A plug-in battery module is held in its metal bay by this part, which must snap in by itself, hold against a 150 N pull on the module and let go at no more than 15 N on a finger tab moulded round its front end. It lies inside the module's right wall, which is 2 mm thick with the bay 0.5 mm beyond; from the module's front face and the latch's centreline, the wall has 3.1 mm holes 47 and 69 behind, and a window from 10.3 to 24.3 behind and from 4 to 9.6 above, facing a hole in the bay. The front wall lets it swing 5.8 mm inward at the front face and holds it 0.4 mm in at rest, and the tab covers it from 2.5 mm in front of that face; 50,000 are needed a year.

A long, flat spring does the snapping and the holding in one piece. I make it from 0.91 mm 301 stainless strip, 9 mm wide, 13 at the rivets, and 90 long, in a progressive die, with two 3.1 mm holes for rivets.

The hook is bent up from the top edge at a 3.7 mm inside radius, four times the thickness, because hard strip cracks on tight bends. It is 13 mm long and reaches 5 mm from the wall's inner face, so 3 mm outside. Its rear end is cut to a 25° ramp that starts inside the wall's thickness, so the bay can't catch a blunt edge. The front end is square and holds.

Pressed at the tab, 57 mm from the front rivet, the spring clears the bay at about 9 to 13 N, depending on where the module sits in it. This counts the 13 mm along the hook as rigid, because the bend stiffens the strip there. Pressing on to the stop takes about 17 N and puts about 730 MPa on the strip, but the module is free before that. Snapping in is as hard on it, or harder: with the bay 0.5 mm beyond the wall, the hook is pushed in 2.5 mm only 30 mm from the front rivet. A spring 9 mm wide throughout would take about 30 N there and see about 1,100 MPa at the rivet hole, past the 965 MPa or so at which full-hard strip yields, so it could take a set. Mine is therefore 13 mm wide from its rear end to 2 mm ahead of the front rivet, and narrows to 9 mm over the next 2 mm. It takes about 33 N, and the 9.9 mm of strip beside the hole sees 6 × 33 × 30 / (9.9 × 0.91²), or about 720 MPa. With the module hard against that side of the bay, the hook goes in 3 mm and the stress is about 870 MPa. That is near yield, so its life must be tested. Two 2 mm holes key the moulded tab.

The model, in OpenSCAD:

```openscad
/*
Latch spring. The face that lies on the wall is y = 0.

x runs forward from 44 mm behind the module's front face; z = 0 is the latch's centreline.
*/

$fn = 96;
eps = 0.01;

WALL = 2;
LEAF_T = 0.91;
LEAF_W = 9;
LEAF_R = 3.7;
LEAF_CORNER = 1;
LEAF_ENDS = [-31, 59];
ROOT_W = 13;  // wider at the rivets, where snapping in bends it most
ROOT_TAPER = [-1, 1];
RIVETS = [-25, -3];
RIVET_HOLE = 3.1;
HOOK_AT = 33;
HOOK_L = 13;
HOOK_PROUD = 3;
HOOK_RAMP = 25;
HOOK_FOOT = 1.7;
KEY_HOLES = [50, 55];
KEY_HOLE = 2;

HOOK_H = WALL + HOOK_PROUD;
RAMP_L = (HOOK_H - HOOK_FOOT) / tan(HOOK_RAMP);

back = HOOK_AT - HOOK_L;
edge = LEAF_W / 2;
outer_r = LEAF_R + LEAF_T;

function bend(r, angles) =
    [for (a = angles) [LEAF_R + r * cos(a), edge + r * sin(a)]];

module hook_profile() {
    step = 360 / $fn;
    polygon(concat(
        [[-LEAF_T, edge - eps]],
        bend(outer_r, [180 : -step : 90]),
        [[HOOK_H, edge + outer_r], [HOOK_H, edge + LEAF_R]],
        bend(LEAF_R, [90 : step : 180]),
        [[0, edge - eps]]
    ));
}

module ramp() {
    rise = eps * tan(HOOK_RAMP);
    linear_extrude(LEAF_W * 2)
        polygon([
            [back - eps, HOOK_FOOT - rise],
            [back + RAMP_L + eps, HOOK_H + rise],
            [back - eps, HOOK_H + rise]
        ]);
}

module hook() {
    difference() {
        translate([back, 0, 0])
            rotate([90, 0, 90])
                linear_extrude(HOOK_L)
                    hook_profile();
        ramp();
    }
}

half = [
    [LEAF_ENDS[0], ROOT_W / 2],
    [ROOT_TAPER[0], ROOT_W / 2],
    [ROOT_TAPER[1], edge],
    [LEAF_ENDS[1], edge]
];

module leaf_outline() {
    offset(r = LEAF_CORNER) offset(delta = -LEAF_CORNER)
        offset(r = -LEAF_CORNER) offset(delta = LEAF_CORNER)
            polygon(concat(
                half,
                [for (i = [len(half) - 1 : -1 : 0]) [half[i][0], -half[i][1]]]
            ));
}

module leaf() {
    rotate([90, 0, 0])
        linear_extrude(LEAF_T)
            difference() {
                leaf_outline();
                for (x = RIVETS) translate([x, 0]) circle(d = RIVET_HOLE);
                for (x = KEY_HOLES) translate([x, 0]) circle(d = KEY_HOLE);
            }
}

union() {
    leaf();
    hook();
}
```
